- Job: anchors the rod of a small electric actuator to a glass lifter's chassis. The actuator pushes the front wheels' carrier sideways.
- Datum: the actuator's pin, which stands upright. Sizes are seen from above.
- Actuator: a 10 mm ground bolt through a round fork end, 26 mm across, with a slot 8.4 mm wide that ends 18 mm to the right of the pin. The rod runs off to the right.
- Chassis: an upright steel plate, 12 mm thick, with its left face 18 mm to the right of the pin. At this height it starts 28 mm behind the pin and ends 150 mm behind it, at a cross wall.
- Load: 5.4 kN to left or right, when the actuator's current limit cuts in.
- Outdoors, under a hood; road dirt and damp.
- 150 a year.

The rod has to pass in front of the chassis plate, so the lug is a short arm that holds the pin 28 mm forward of its support. The 8.4 mm slot takes 8 mm plate. I laser-cut it from S355 and weld it on edge to the plate's left face, where 87 mm of it lies alongside.

The arm is 34 mm wide where it leaves the plate. There it carries 5.4 kN × 28 mm = 151 N·m on a modulus of 8 × 34² / 6 = 1,541 mm³, which gives 98 MPa against a yield of 355. The bolt's pressure in the hole is 5,400 / (10 × 8) = 68 MPa. The hole is 10.2 mm, a running fit on the ground shoulder, with about 10 mm of steel in front of it. The front corners are rounded to 14 mm, and the tail slopes back to the plate, so that the weld doesn't end at a full-width step.

The fork's slot ends 18 mm to the right of the pin, in line with the plate's left face. With a straight right edge the arm would have no gap there: the fork would push on the arm's edge instead of on the bolt, and an arm cut slightly wide would keep the bolt out. So that edge is set back 3 mm, from the front end to 20 mm behind the pin; the fork reaches only 13 mm behind it. The step's inner corner is rounded to 2 mm. The arm is 31 mm wide there, and 5.4 kN × 20 mm = 108 N·m on 8 × 31² / 6 = 1,281 mm³ gives 84 MPa, still less than at the plate.

CAD program (CadQuery, mm):

```python
"""Nose lug, seen from above: the pin is at x = -124, y = 100, x grows to the right and y to the rear. z = 0 is the middle of its thickness."""

import cadquery as cq

SIDE_SHIFT = 100
NOSE_X, NOSE_T = 100, 12
SHIFT_Y = 100
SHIFT_BASE = 174
SHIFT_SHUT = 248
SHIFT_LUG_T = 8
SHIFT_GAP = 3  # from the arm's edge to the end of the fork's slot

SHIFT_EYE = SHIFT_BASE - SHIFT_SHUT - SIDE_SHIFT / 2

face = -NOSE_X - NOSE_T / 2  # the chassis plate's left face

lug = (
    cq.Workplane("XY")
    .workplane(offset=-SHIFT_LUG_T / 2)
    .polyline(
        [
            (SHIFT_EYE - 16, SHIFT_Y - 15),
            (face - SHIFT_GAP, SHIFT_Y - 15),
            (face - SHIFT_GAP, SHIFT_Y + 20),
            (face, SHIFT_Y + 20),
            (face, 215),
            (SHIFT_EYE - 16, 190),
        ]
    )
    .close()
    .extrude(SHIFT_LUG_T)
)
lug = lug.edges("|Z").edges("<Y").fillet(14)
lug = lug.edges("|Z").edges(cq.selectors.NearestToPointSelector((face - SHIFT_GAP, SHIFT_Y + 20, 0))).fillet(2)
lug = lug.edges("|Z").edges(cq.selectors.NearestToPointSelector((SHIFT_EYE - 16, 190, 0))).fillet(10)
lug = lug.faces(">Z").workplane(origin=(SHIFT_EYE, SHIFT_Y, 0)).hole(10.2)

result = lug
```
